- Job: hold the foot of a robot's overhead cable conduit on its base, yet let conduit, leads and fitting come away together.
- The base's top has a Ø48 hole centred 121.5 mm behind the shoulder axis, with four M4 threads at x 99 and 147, y ±24 (x from that axis).
- Round the hole and threads is a recess for the plate, milled to bare metal: 58.8 mm square with R5.9 corners, 1.5 mm deep, centred at x 123.
- The plastic fitting stands at x 124: M32 thread 11 mm long, Ø51 flange above, and a lock nut below, 6 mm thick and 41.6 across its corners.
- Free space on the base: x 86 to 155.
- With the fitting on, it has to pass through a window 66.6 mm wide in the arm's cover.
- Conduit and leads weigh about 1.2 kg, shared with the far end.
- It is visible, and must be earthed to the base. 1,000 a year.

The nut must go down through the Ø48 hole while still on its fitting, so the plate, not the base, carries the fitting. A 58 mm square covers the hole on all sides, fits the free space and passes the 66.6 mm window. Its 32.4 mm hole sits 1 mm behind the middle, where the fitting stands; there the nut clears the edge of the base's hole by 0.7 mm.

The rear screws are 33 mm from the fitting's axis, which leaves nearly 4 mm between their heads and its flange. I use 1.5 mm DC01, which lies flush in the recess with 0.4 mm to spare all round: plate and nut together take 7.5 mm of the 11 mm thread. Laser cutting suits a flat piece at this number. It is powder coated because it shows, with the underside masked where it meets the base, so that the earth path is metal to metal.

The part in CadQuery (millimetres):

```python
"""Conduit plate."""

import cadquery as cq

CLEAR = {3: 3.4, 4: 4.5, 5: 5.5, 6: 6.6, 8: 9, 10: 11}  # ISO 273 medium


def pairs(y, *xs):
    return [(x, side * y) for x in xs for side in (-1, 1)]


CONDUIT_X, CONDUIT_THREAD = 124, 32
CONDUIT_PLATE, CONDUIT_PLATE_X, THIN = 58, 123, 1.5
CONDUIT_AT = pairs(24, CONDUIT_PLATE_X - 24, CONDUIT_PLATE_X + 24)


result = (
    cq.Workplane("XY")
    .center(CONDUIT_PLATE_X, 0)
    .rect(CONDUIT_PLATE, CONDUIT_PLATE)
    .extrude(THIN)
    .edges("|Z")
    .fillet(5.5)
    .cut(cq.Workplane("XY").pushPoints(CONDUIT_AT).circle(CLEAR[4] / 2).extrude(THIN))
    .cut(cq.Workplane("XY").center(CONDUIT_X, 0).circle((CONDUIT_THREAD + 0.4) / 2).extrude(THIN))
)
```
